This is the fixed body of a small SCARA robot; it holds the shoulder drive. 1,000 a year, indoors in powder dust. Datum: shoulder axis at the foot's underside, x forward, z up, mm.

- Foot: M8 threads at x = -98 and 22, y = ±60; 6 mm pins at x = -38, y = ±60.
- Drive, lowered in from above: 90 mm round from z = 106 to 133, 1 below the base's top at z = 134, held from below by four M4 on a 72 circle. Its 60 mm square motor hangs down to z = 22. A 4 mm pin at (37, 6.5) stops it turning.
- M32 x 1.5 conduit gland in the top at x = -88.
- Rear connector panel 82 x 86, centred at z = 53; battery panel 74 x 76 on the +y side at x = -65, z = 57.
- 5 mm gauge pin in the top at (41, 34).
- Stop buffers, 28 long and 35 high, hit the sides at x = -68, z = 114.5, y = ±50, with 18 kN.
- The link sweeps at z = 137. In front, above z = 97, stay within 72 of the axis.

The drive comes in from above and its screws from below, so the base is a box open at the foot with a deck across it. At 1,000 a year I cast it in A356 in a gravity die, foot down; the outside has 1° of draft and the core draws out through the foot.

The milled deck is 10 mm thick, from z = 96 to 106. Above it a 90 H7 bore centres the whole drive, so the 4 mm pin only has to stop rotation. Side walls are 12 mm, because the stop buffers land on them; the rear wall, which takes no blow, is 8 mm. The battery opening and its milled recess end at z = 95.5, just below the buffers' landing at z = 97.

One foot pin has a round hole and the other a slot that points at it, so their 120 mm distance may stray. The foot is 140 mm wide and 10 mm thick, which leaves the M8 heads outside the body, free from above.

CAD program (FreeCAD, mm):

```python
"""Base."""

import math

import FreeCAD as App
import Part
from FreeCAD import Vector

UP, DOWN, EAST, WEST, NORTH, SOUTH = (Vector(0, 0, 1), Vector(0, 0, -1), Vector(1, 0, 0),
                                      Vector(-1, 0, 0), Vector(0, 1, 0), Vector(0, -1, 0))
PITCH = {32: 1.5}
TAP_DRILL = {32: 30.5}
CLEARANCE = {4: 4.5, 8: 9}
PRESS = 0.02  # off a hole that grips an m6 dowel
LEAD_IN = 0.5


def grid(xs, ys):
    return [(x, y) for x in xs for y in ys]


def pair(half, middle=0):
    return middle - half, middle + half


def at_z(z, spots):
    return [Vector(x, y, z) for x, y in spots]


def at_plane(plane, spots):
    return [plane.multVec(Vector(x, y, 0)) for x, y in spots]


def centred(w, h, r, x=0, y=0):
    """Sides and corner radius of a rounded rectangle."""
    return (*pair(w / 2, x), *pair(h / 2, y), r)


CAST_DRAFT = 2
CAST_FILLET = 3
SIZE_20_D = 90
BASE_REAR, BASE_FRONT, FOOT_HALF, FOOT_T = -112, 51, 70, 10
FOOT_SPOTS = grid(pair(60, -38), pair(60))  # four M8 on a 120 square
DOWEL_SPOTS = grid([-38], pair(60))
BASE_H, BASE_HALF, BASE_CORNER, BASE_DRAFT, BASE_GLAND_X = 134, 52, 8, 1, -88
BASE_WALL, REAR_WALL, SCREW_WAY, GLAND_WAY = 12, 8, 15, 18
BASE_ROOF, BASE_DECK, DECK_REAR, DRIVE_SEAT, MOTOR_WAY = 124, 96, -54, 106, 63
FLANGE_SPOTS = [(36, 0), (0, 36), (-36, 0), (0, -36)]
PANEL = App.Placement(Vector(-109, 0, 53), App.Rotation(SOUTH, UP, WEST, "ZXY"))
PANEL_SIZE = (82, 86)
PANEL_WINDOW = (60, 78)
PANEL_SPOTS = grid(pair(36), pair(36))
HATCH = App.Placement(Vector(-65, 49, 57), App.Rotation(WEST, UP, NORTH, "ZXY"))  # battery cover
HATCH_SIZE, HATCH_WINDOW, HATCH_SPOTS = (74, 76), (52, 66), grid(pair(31), pair(31))
BASE_DOWEL_D = 6
FLANGE_PIN = (37, 6.5)
ZERO_D = 5
J1_ZERO = (41, 34)
LIMB_EDGE = 2


def outline(x0, x1, y0, y1, r, z):
    """Wire of a rounded rectangle, anticlockwise."""
    arcs = [
        Part.makeCircle(r, Vector(x, y, z), UP, start, start + 90)
        for x, y, start in (
            (x0 + r, y0 + r, 180),
            (x1 - r, y0 + r, 270),
            (x1 - r, y1 - r, 0),
            (x0 + r, y1 - r, 90),
        )
    ]
    edges = []
    for arc, following in zip(arcs, arcs[1:] + arcs[:1]):
        edges.append(arc)
        end = arc.valueAt(arc.LastParameter)
        start = following.valueAt(following.FirstParameter)
        if end.distanceToPoint(start) > 1e-6:
            edges.append(Part.makeLine(end, start))
    return Part.Wire(edges)


def prism(sides, z0, z1, draft=0):
    """An outline extruded from z0 to z1, narrowing by its draft."""
    near = outline(*sides, z0)
    if not draft:
        return Part.Face(near).extrude(Vector(0, 0, z1 - z0))
    x0, x1, y0, y1, r = sides
    inset = abs(z1 - z0) * math.tan(math.radians(draft))
    far = outline(x0 + inset, x1 - inset, y0 + inset, y1 - inset, r - inset, z1)
    return Part.makeLoft([near, far], True, True)


def turned(profile, mouth):
    """A profile of (radius, depth) revolved about the upright axis through the mouth."""
    points = [mouth + Vector(r, 0, -depth) for r, depth in profile]
    return Part.Face(Part.makePolygon(points + points[:1])).revolve(mouth, UP, 360)


def seat(d, mouth, depth):
    """A flat-bottomed bore with its lead-in."""
    return turned([(0, 0), (d / 2 + LEAD_IN, 0), (d / 2, LEAD_IN), (d / 2, depth), (0, depth)], mouth)


def reamed(d, mouth, depth):
    """A blind reamed hole, with the run-on and the point of its drill."""
    core, deep = round(d - 0.2, 1), depth + 1
    return turned([(0, 0), (d / 2, 0), (d / 2, depth), (core / 2, depth), (core / 2, deep), (0, deep + 0.3 * core)], mouth)


def drill(d, spots, way, depth):
    return [Part.makeCylinder(d / 2, depth, spot, way) for spot in spots]


def round_end(body, z, edge):
    return body.makeFillet(edge, [e for e in body.Edges if abs(e.CenterOfMass.z - z) < 1e-3])


def cored(sides, z0, z1, draft=CAST_DRAFT, edge=CAST_FILLET):
    """A drafted body with a rounded far end: the outside of a casting, or a pocket in it."""
    return round_end(prism(sides, z0, z1, draft), z1, edge)


def base_outside():
    foot = prism((BASE_REAR - 0.4, BASE_FRONT + 0.4, *pair(FOOT_HALF), 6), -2, FOOT_T, BASE_DRAFT)
    foot = foot.cut(Part.makeBox(200, 200, 10, Vector(-130, -100, -10)))
    body = cored((BASE_REAR, BASE_FRONT, *pair(BASE_HALF), BASE_CORNER), FOOT_T, BASE_H, BASE_DRAFT, LIMB_EDGE)
    return foot.fuse(body).removeSplitter()


def base_room():
    """The hollow of the base, open below, with the deck that carries the shoulder drive and the ways to its screws"""
    room = cored((BASE_REAR + REAR_WALL, BASE_FRONT - BASE_WALL, *pair(BASE_HALF - BASE_WALL), 6), -2, BASE_ROOF, BASE_DRAFT)
    room = room.cut(cored((DECK_REAR, 2 * BASE_FRONT, *pair(FOOT_HALF), 6), BASE_H, BASE_DECK)).removeSplitter()
    # the rim of the deck, without the two smooth seams across its rear
    rim = []
    for e in room.Edges:
        c = e.CenterOfMass
        if c.x > DECK_REAR and c.z > BASE_DECK - 1 and (abs(c.y) > 1 or c.x > 0 or c.z > BASE_ROOF - 1):
            rim.append(e)
    room = room.makeFillet(CAST_FILLET / 2, rim)
    height = BASE_DECK + 2
    r = SCREW_WAY / 2
    for x, y in FLANGE_SPOTS[:2] + FLANGE_SPOTS[3:]:
        way = Part.makeCone(r, r - height * math.tan(math.radians(BASE_DRAFT)), height, Vector(x, y, -2))
        room = room.fuse(round_end(way, BASE_DECK, CAST_FILLET / 2))
    return room.removeSplitter()


base = base_outside().cut(base_room())
# the motor's way through the deck
base = base.cut(prism(centred(MOTOR_WAY + 1, MOTOR_WAY + 1, 11), DRIVE_SEAT + 3, BASE_DECK, CAST_DRAFT))
base = base.cut(seat(SIZE_20_D, Vector(0, 0, BASE_H), BASE_H - DRIVE_SEAT))  # 90 H7

for plane, size, window in ((PANEL, PANEL_SIZE, PANEL_WINDOW), (HATCH, HATCH_SIZE, HATCH_WINDOW)):
    recess = prism(centred(size[0] + 1, size[1] + 1, 4.5), 0, 4)
    opening = prism(centred(*window, 4.5), -BASE_WALL - 1, 0)
    for tool in (recess, opening):
        base = base.cut(tool.transformed(plane.toMatrix()))

for d, deep in ((32, GLAND_WAY - 3 * PITCH[32]), (TAP_DRILL[32], GLAND_WAY)):
    base = base.cut(Part.makeCylinder(d / 2, deep, Vector(BASE_GLAND_X, 0, BASE_H - deep)))

# The slot for the second of two dowels: it points at the first, so that their distance may stray.
base = base.cut(prism(centred(BASE_DOWEL_D, BASE_DOWEL_D + 2, BASE_DOWEL_D / 2, *DOWEL_SPOTS[1]), 0, FOOT_T))  # 6 H7 wide

holes = drill(CLEARANCE[8], at_z(0, FOOT_SPOTS), UP, FOOT_T)
holes += drill(BASE_DOWEL_D, at_z(0, DOWEL_SPOTS[:1]), UP, FOOT_T)
holes += drill(CLEARANCE[4], at_z(DRIVE_SEAT, FLANGE_SPOTS), DOWN, DRIVE_SEAT - BASE_DECK + 1)
holes.append(reamed(4 - PRESS, Vector(*FLANGE_PIN, DRIVE_SEAT), 6))
holes.append(reamed(ZERO_D, Vector(*J1_ZERO, BASE_H), 8))
holes += drill(4, at_plane(PANEL, PANEL_SPOTS), EAST, BASE_WALL)
holes += drill(4, at_plane(HATCH, HATCH_SPOTS), SOUTH, BASE_WALL + 1)
for hole in holes:
    base = base.cut(hole)

result = base.removeSplitter()
Part.show(result)
```
